- Pins one lift link to the side of a crawler's camera head, and lets it swing through about 70° by hand.
- On the pin, from the head's side face outward: a flanged bush of 5 mm bore in a 2 mm link, 3 mm thick together, then a washer 5.3 × 10 × 1 mm. The link needs 0.2 to 0.3 mm of end play, however hard the pin is tightened.
- The camera head is aluminium, solid for at least 10 mm behind that face, and can be drilled to suit.
- A lifting bail swings past 8.5 mm outside the face.
- Load: up to 150 N across the pin when the head is knocked.
- Crews take the lift apart for washing, with a plain screwdriver.
- Sewage and grit.
- 800 a year.

End play that doesn't depend on tightening calls for a shoulder screw: the shoulder seats on the aluminium, and its length sets the gap. Bush and link take 3 mm, play 0.25 and washer 1, so the shoulder is 4.25 mm long. Its diameter is 4.96 mm, to turn in the 5 mm bush.

It is turned from 316 bar. The thread is M4, 6.5 mm long, with a 3 mm relief under the shoulder so that it seats flat. A 150 N knock acts about 1.7 mm outside the face, and the relief ends 1.1 mm inside it; even if the relief took all of the bending, the stress would be 150 × 2.8 / 2.65 = 158 MPa, which 316 still bears.

The head is 8.5 mm across, to bear on the washer, and 3 mm high. It ends 7.25 mm from the face, which leaves the bail 1.25 mm. A milled slot 1.5 mm wide and deep takes the screwdriver.

Nothing in the screw's shape stops the swinging link from working it loose. One turn back adds 0.7 mm to the end play, and two put the head 1.4 mm further out, into the bail's way. So the thread goes in with low-strength thread lock, which a screwdriver still frees, and needs a fresh drop after every wash. Thread lock cures slowly on stainless steel, so the thread is first cleaned, dried and wetted with activator. The drop goes on the thread alone, as on the shoulder it could stick the bush.

The model, in FreeCAD:

```python
"""Pivot screw."""

import FreeCAD as App
import Part
from FreeCAD import Vector

LINK_T = 2
PIVOT_D = 5
PIVOT_HEAD_D = 8.5
PIVOT_HEAD_H = 3
PIVOT_THREAD = 6.5  # goes in with low-strength thread lock, fresh after every wash
PIVOT_PLAY = 0.25
PIVOT_WASHER = (5.3, 10, 1)
BUSH_FLANGE = 1


def half_section(points):
    """Radius and height of a turned piece, ready to revolve about Z."""
    corners = [Vector(r, 0, z) for r, z in points]
    return Part.Face(Part.makePolygon(corners + corners[:1]))


def revolve(face):
    return face.revolve(Vector(0, 0, 0), Vector(0, 0, 1), 360)


def groove(part, size, outside):
    """Takes a turned groove out of the open part."""
    d, z0, z1 = size
    ring = revolve(half_section([(d / 2, z0), (outside / 2, z0), (outside / 2, z1), (d / 2, z1)]))
    return part.cut(ring).removeSplitter()


def solid(profile):
    """Closes an outer profile on the axis."""
    return half_section([(0, profile[0][1]), *profile, (0, profile[-1][1])])


M4_RELIEF = (3, -1.1, 0)


def pivot_stack(links):
    """From a pivot's seat to the washer under its head."""
    return links * (LINK_T + BUSH_FLANGE) + PIVOT_PLAY


def pivot_profile(links, head):
    """A shoulder screw for one link, or two, each with its bush."""
    r, grip = PIVOT_D / 2 - 0.02, pivot_stack(links) + PIVOT_WASHER[2]
    return [(1.5, -PIVOT_THREAD), (2, 0.5 - PIVOT_THREAD), (2, 0), (r, 0), (r, grip), (PIVOT_HEAD_D / 2, grip), (PIVOT_HEAD_D / 2, grip + head - 0.8), (PIVOT_HEAD_D / 2 - 0.8, grip + head)]


DRIVER_SLOT = (1.5, 1.5)
links = 1
head = PIVOT_HEAD_H

screw = revolve(solid(pivot_profile(links, head)))
screw = groove(screw, M4_RELIEF, 4)

top = pivot_profile(links, head)[-1][1]
length = PIVOT_HEAD_D + 2
width, depth = DRIVER_SLOT
slot = Part.makeBox(length, width, depth, Vector(-length / 2, -width / 2, top - depth))
screw = screw.cut(slot)

result = screw
Part.show(result)
```
